- Function: guides an arm's leads out of the fixed half of a folding hinge, so that they don't chafe on metal.
- Datum: the shoulder at the bottom of its seat, x outward along the arm. Sizes in mm.
- Seat: 42 bore, 21 deep. Behind the shoulder the passage is 34 across and must not narrow.
- Two M4 screws come in radially from opposite sides at x = 5. Their tips reach to 17.8 from the axis.
- The hinge pin crosses at x = 37, 30 off the axis. The moving half starts at x = 27 when open.
- Through it run two leads of 6.5 and one of 3. They bend through 135° toward the pin at each folding, and slide by 47 to 64.
- Dust and damp; 2,000 a year.

Leads that slide up to 64 mm round a corner at every folding need a smooth, rounded edge. Acetal is slippery, hardly swells in damp and turns cleanly, so the liner is a ring turned from bar; 2,000 plain rings don't need a mould.

The bore is 34 mm, flush with the passage behind. The outside is 41.9 mm, an easy fit in the seat, which leaves a wall just under 4 mm. That wall sets the mouth: its inner edge is rounded to R3, with nearly 1 mm of flat face left outside it. The ring is 22 mm long, so the mouth stands 1 mm proud of the seat and the leads touch plastic, not the seat's metal rim.

Two 4.2 mm cross holes take the screws' ends, which stop 0.8 mm short of the bore and can't cut the leads.

CAD program (FreeCAD, mm):

```python
"""Cable liner. x runs outward along the arm from the middle of the aircraft, so the shoulder of the seat is at x = 357."""

import math
import FreeCAD as App
import Part
from FreeCAD import Vector

SPIGOT_BORE = 34
BASE_SCREW_R = 362
LINER_D, LINER_FROM, LINER_END, MOUTH_R = 42, 357, 379, 3  # an acetal ring and a rounded mouth carry the leads across the hinge
ROOT_SCREW_FIT = 4.2

inner, outer = SPIGOT_BORE / 2, LINER_D / 2 - 0.05
bend = MOUTH_R * math.sin(math.radians(45))

mouth_start = Vector(LINER_END - MOUTH_R, inner, 0)
mouth_middle = Vector(LINER_END - MOUTH_R + bend, inner + MOUTH_R - bend, 0)
mouth_end = Vector(LINER_END, inner + MOUTH_R, 0)
corners = [
    mouth_end,
    Vector(LINER_END, outer, 0),
    Vector(LINER_FROM, outer, 0),
    Vector(LINER_FROM, inner, 0),
    mouth_start,
]
mouth = Part.Arc(mouth_start, mouth_middle, mouth_end).toShape()
LINER_PROFILE = Part.Face(Part.Wire([mouth] + Part.makePolygon(corners).Edges))
liner = LINER_PROFILE.revolve(Vector(0, 0, 0), Vector(1, 0, 0), 360)

# Holes toward the x axis
LINER_HOLES = [
    Part.makeCylinder(ROOT_SCREW_FIT / 2, 5 + 0.5, Vector(BASE_SCREW_R, 0, side * (LINER_D / 2 + 0.5)), Vector(0, 0, -side))
    for side in (1, -1)
]

result = liner.cut(LINER_HOLES)
Part.show(result)
```
